A hand-flown quadcopter has four arms in mirrored positions, and one part must fit all four. Datum: the motor's axis, with u outward and v across, in mm.

- Motor 27.9 across, on four M3 screws on a 16 circle at 45° to u. Its shaft screw, 5.4 across, is reached from below.
- Two plates, 5 apart, clamp the root: the lower from u = −66 inward, the upper from a line through (−67, 8.8) and (−73, −7.8). M3 screws pass at (−73, 4.6) and (−91.6, 0).
- A centre block has corners at (−104.8, −9.2), (−104.5, −4.5), (−101.7, −1.5) and (−104.6, 1.2). The next arm meets this one on a line from the first corner to (−93.1, −17.8).
- A screw head 5.7 across, at (−82.6, 9.2), must stay clear.
- A lead cover 10 wide is glued on top, from u = −24 to −64.
- 14 N thrust along the motor's axis; frequent crashes, at 0.84 kg with battery and camera; bare leads possible.
- 6,000 a year.

The plates fix the thickness at 5 mm. I rout the arm from glass-epoxy laminate, with the warp along u; it insulates if a lead chafes. Both faces are alike, with 0.5 mm chamfers, so turning the arm over gives the opposite hand.

The beam is 11 mm wide, which leaves a 10 mm flat for the lead cover. Near the root the stress is 14 N × 60 mm / 45 mm³ = 19 MPa, well under the laminate's 400 MPa or so. It does bend about 0.7 mm at the motor, being free for 70 mm up to the upper plate, which flight tests must judge.

Crashes decide the laminate. In phenolic, which insulates too, the beam would break at 100 MPa × 45 mm³ / 60 mm = 75 N at the motor, after bending 10 mm, and so take up only 0.4 J. Four arms would take 1.5 J, which the craft's 8.2 N brings in a flat fall of 0.2 m. Glass-epoxy, at about 400 MPa and 20 GPa, bears 300 N, bends 15 mm and takes up 300 N × 15 mm / 2 = 2.3 J. It adds some 4 g an arm, so the craft weighs 8.4 N, and four arms take a flat fall of 9 J / 8.4 N = 1.1 m. A harder crash can still break an arm; crash tests must show whether that is enough.

The root widens round the arm screw and stays about 0.1 mm off the centre block and the line to the next arm, so blows pass on after little movement. Its edge at v = 6 clears the screw head by 0.4 mm. A 6.5 mm hole reaches the shaft screw. The tip runs to u = 22, 8 mm past the motor, so a wall meets the arm before the motor. A small triangular window lightens it.

The part in CadQuery (millimetres):

```python
"""Arm. One arm serves all four corners: two lie turned over."""

import math
import cadquery as cq

MOTOR_X, MOTOR_Y = 89, 69.5
STACK = 30.5 / 2  # flight stack, 30.5 x 30.5 M3
ARM_ANGLE = math.atan2(MOTOR_Y - STACK, MOTOR_X - STACK)  # each arm points at its stack screw
ARM_T = 5  # glass-epoxy laminate, warp along u
M3_HOLE = 3.2
CORNER_R = 1.5
EDGE = 0.5
MOTOR_PCD = 16
SHAFT_HOLE = 6.5
ARM_SCREW = (-73, 4.6)
ARM_TIP = [(-15, 5.5, 6), (-8, 9.8, 3), (-3, 9.8, 2), (0, 8.3, 2), (3, 9.8, 2), (8, 9.8, 3), (22, 2.5)]
ARM_WINDOW = [(9.5, -4.2, 1.3), (20, 0, 1.3), (9.5, 4.2, 1.3)]
ARM_LOBE = [(-79, 6, 2), (-75.5, 9, 2), (-70, 9, 3), (-63, 5.5, 6)]
ARM_FLARE = [(-60, -5.5, 30), (-76, -8.5, 20)]
WAIST_X, ROOT_PLAY = 24.5, 0.1
KEY = [(10, 0), (7.5, 4), (8, 8), (4, 8.5), (0, 12.5)]  # the centre block's corners, measured from the craft's middle; the arm follows the first four


def shape(points, radius=CORNER_R):
    """An outline through corners (a, b) or (a, b, radius), rounded by radius where they name none."""
    corners = [cq.Vector(*p[:2]) for p in points]
    outline = cq.Workplane("XY", origin=(0, 0, -ARM_T / 2))
    for k, (p, here) in enumerate(zip(points, corners)):
        r = p[2] if len(p) > 2 else radius
        back = (corners[k - 1] - here).normalized()
        ahead = (corners[(k + 1) % len(corners)] - here).normalized()
        half = math.acos(max(-1, min(1, back.dot(ahead)))) / 2
        run = r / math.tan(half)
        start, end = here + back * run, here + ahead * run
        middle = here + (back + ahead).normalized() * (r / math.sin(half) - r)
        outline = outline.lineTo(start.x, start.y) if k else outline.moveTo(start.x, start.y)
        outline = outline.threePointArc((middle.x, middle.y), (end.x, end.y))
    return outline.close()


def across_y(half):
    return half + [(p[0], -p[1], *p[2:]) for p in half[::-1] if p[1]]


def in_arm(x, y, *rest):
    dx, dy = x - MOTOR_X, y - MOTOR_Y
    c, s = math.cos(ARM_ANGLE), math.sin(ARM_ANGLE)
    return (dx * c + dy * s, dy * c - dx * s, *rest)


MOTOR_HOLES = [
    (MOTOR_PCD / 2 * math.cos(math.radians(a)), MOTOR_PCD / 2 * math.sin(math.radians(a)))
    for a in (315, 45, 135, 225)
]  # the outer two first

notch = [in_arm(x + ROOT_PLAY, y + ROOT_PLAY, r) for (x, y), r in zip(KEY[:4], (0.8, 1.3, 1.3, 0.8))]
root = ARM_FLARE + [in_arm(WAIST_X, ROOT_PLAY, 0.8)] + notch + [(notch[-1][0] - 0.5, ARM_LOBE[0][1], 0.8)] + ARM_LOBE

holes = (
    cq.Workplane("XY", origin=(0, 0, -ARM_T / 2))
    .circle(SHAFT_HOLE / 2)
    .pushPoints(MOTOR_HOLES + [ARM_SCREW, in_arm(STACK, STACK)])
    .circle(M3_HOLE / 2)
    .extrude(ARM_T)
)

arm = (
    shape(across_y(ARM_TIP) + root)
    .extrude(ARM_T)
    .faces("|Z")
    .edges()
    .chamfer(EDGE)
    .cut(shape(ARM_WINDOW).extrude(ARM_T))
    .cut(holes)
)

result = arm
```
